An elevator 714 mm long is built from two flat 0.5 mm skins that come together at the trailing edge. Design what joins them there.

Measure forward from the trailing edge. Over the skins' outsides the elevator is 1.2 thick at 0 and opens at 6°. Ten riblets hold the skins apart further forward; their rear ends are 15 from the edge.

The edge gets pressed by fingers when the aircraft is carried and scrapes through stubble after a landing, so it must stay straight and not split open. It also sits furthest aft of everything on the aircraft, so keep it light. Leave room for glue on both faces. Yearly need: 40.

A long thin wedge bonded to both skins turns the edge into one solid layer. I make it of spruce, whose straight grain keeps so thin a strip stiff along its length.

At the trailing edge itself the skins are only 1.2 - 1.0 = 0.2 apart, too little for wood. So the strip starts 3 in, where it can be 0.4 thick, and glue fills the rest. It runs forward to 15, just short of the riblets, where it is about 1.7 thick. That gives each skin a bonding face 12 wide over the whole 714.

The two faces stand at 6° to each other, like the skins, with about 0.05 left for glue below and 0.07 above. The section is the same throughout, so it is cut to length from bevelled strip.

The model, in CadQuery:

```python
"""Elevator edge strip. x runs forward from the hinge, so the trailing edge is at x = -61; z = 0 is the lower skin's outside."""

import math
import cadquery as cq

GLUE = 0.05
SKIN = 0.5
TAIL_EDGE_STRIP = (3, 15)
TAIL_REAR_ANGLE = 3
TAIL_EDGE = 1.2
TAILPLANE = (0, 357, -954, -1016, -1170)  # root y, tip y, leading edge at root and tip, trailing edge
FLAP_CHORD = 61


def tan(degrees):
    return math.tan(math.radians(degrees))


def strip(corners, length):
    """A sawn strip along y."""
    return cq.Workplane("XZ").polyline(corners).close().extrude(length / 2, both=True)


def inner_wedge(depth, rear, front):
    """The corners of what fits between two skins."""
    floor = SKIN + GLUE
    return [(rear, floor), (front, floor), (front, depth(front) - floor - 0.02), (rear, depth(rear) - floor - 0.02)]


def tail_depth(x):
    return TAIL_EDGE + (x + FLAP_CHORD) * tan(2 * TAIL_REAR_ANGLE)


ELEVATOR_L = 2 * TAILPLANE[1]
length = ELEVATOR_L

result = strip(inner_wedge(tail_depth, *(x - FLAP_CHORD for x in TAIL_EDGE_STRIP)), length)
```
